- Job: in a robot joint, carry the motor shaft's front bearing and seal, and centre a strain wave gear on the motor.
- Datum: the housing's flat shoulder, square to the axis, at the end of a Ø110.3 bore that takes gear and part. The motor lies above it, the gear below.
- Above: the stator's bore, Ø70.06, opens at the shoulder. Windings start 1 mm up and reach out to Ø65.6. The stator's stack fills the bore from 6 mm up.
- Below: the gear's rim, Ø110, lies 3 mm under the shoulder. It has a Ø91.6 recess 2.5 deep, then a Ø61 opening.
- Twelve M4 screws on Ø102 clamp gear and part to the housing.
- Bearing 42 outside, 7 wide, upper face level with the shoulder. Seal 37 outside, 4 wide, below it. The shaft is Ø30 in both.
- A 93 x 1 O-ring keeps the gear's grease inside the screw circle.
- Gear and motor axes within 0.02 mm.
- Loads: 239 N m through the clamped faces; 165 N of bearing preload.
- 4,500 a year.

Concentricity decides this part. A Ø70.05 spigot, 3 mm long, enters the stator's bore, and a Ø91.59 pilot, 1.4 mm deep, enters the gear. Each has 0.005 mm of radial play. The part is turned from 6061-T6, with spigot, bearing seat and pilot cut in one chucking, so that they share one axis.

The rim is 3 mm thick and only clamped. Twelve M4 at about 4 kN and a friction of 0.15 hold 12 × 4,000 × 0.15 × 0.051 = 367 N m, above the 239 asked.

The spigot is 1.5 mm thick, which leaves 0.7 mm to the windings. The Ø48 hub leaves 3 mm of wall round the bearing and passes through the gear's opening. The seal stops on a small lip. The O-ring's groove is 0.75 deep, which squeezes the 1 mm cord by a quarter, and it ends 1.2 mm inside the screw holes.

The part in CadQuery (millimetres):

```python
"""Large bearing plate. The motor's side is up. z = 0 is the height of the side port's axis; the housing's shoulder lies at z = -25."""

import math
import cadquery as cq

EDGE = 0.4  # lead-in chamfers
GEAR_FIT = 0.005
PLATE_SPIGOT = 3
PLATE_PILOT = 1.4
SEAL_LIP = 0.8
CORD, CORD_GROOVE, CORD_DEEP, CORD_PLAY = 1, 1.5, 0.75, 0.05  # the gear's O-rings, squeezed by a quarter in grooves that they fill to 70%

screw = 4  # joining screws
circle = 51
gear_face = -62
o_rings = (66, 93)  # inside diameters: under the circular spline, and on the flexspline's brim
spline_h = 10
race_r = 45.5
ring_r, ring_h = 55, 20.7
brim = 3.3
plate = 3
stator_r = 35
shaft_r = 15
bearing_r, bearing_w = 21, 7
seal_wall, seal_w = 3.5, 4
CLEARANCE = {2: 2.4, 3: 3.4, 4: 4.5, 5: 5.5, 6: 6.6, 8: 8.5}

shoulder = gear_face + spline_h + ring_h + brim + plate
motor_seal_top = shoulder - bearing_w - 0.3
plate_pilot = race_r + 0.3 - GEAR_FIT


def broken(outline):
    """The corners of a turned outline; a third number chamfers that corner."""
    points = []
    for k, (r, z, *size) in enumerate(outline):
        if not size:
            points.append((r, z))
            continue
        for other in (outline[k - 1], outline[(k + 1) % len(outline)]):
            share = size[0] / math.dist((r, z), other[:2])
            points.append((r + share * (other[0] - r), z + share * (other[1] - z)))
    return points


def cord_groove(diameter):
    """Inner and outer radius of the groove for an O-ring of this inside diameter."""
    outer = diameter / 2 + CORD + CORD_PLAY
    return outer - CORD_GROOVE, outer


def bearing_plate_outline():
    """Its spigot sits in the stator's bore and its pilot in the flexspline's brim, so that the cam runs within 0.02 of the gear's axis."""
    seat, floor, back, high = shoulder - bearing_w, motor_seal_top - seal_w, shoulder - plate, shoulder + PLATE_SPIGOT
    low, hub, pilot, spigot, seal = floor - SEAL_LIP, bearing_r + 3, plate_pilot, stator_r + 0.03 - GEAR_FIT, shaft_r + seal_wall
    outside = [
        (hub, low, EDGE), (hub, back - PLATE_PILOT),
        (pilot, back - PLATE_PILOT, 0.3), (pilot, back),
        (ring_r, back, 0.3), (ring_r, shoulder, EDGE),
        (spigot, shoulder), (spigot, high, 0.3),
    ]
    inside = [
        (seal - 1.2, low), (seal - 1.2, floor),
        (seal, floor), (seal, seat, 0.3),
        (bearing_r, seat), (bearing_r, shoulder, EDGE),
        (stator_r - 1.5, shoulder), (stator_r - 1.5, high),
    ]
    return outside + inside[::-1]


piece = (
    cq.Workplane("XZ")
    .polyline(broken(bearing_plate_outline()))
    .close()
    .revolve(360, (0, 0, 0), (0, 1, 0))
)

underside = cq.Workplane("XY", origin=(0, 0, shoulder - plate))

groove_inner, groove_outer = cord_groove(o_rings[1])
groove = underside.circle(groove_outer).circle(groove_inner).extrude(CORD_DEEP)

screw_holes = (
    underside
    .polarArray(circle, 15, 360, 12)
    .circle(CLEARANCE[screw] / 2)
    .extrude(plate)
)

result = piece.cut(groove).cut(screw_holes)
```
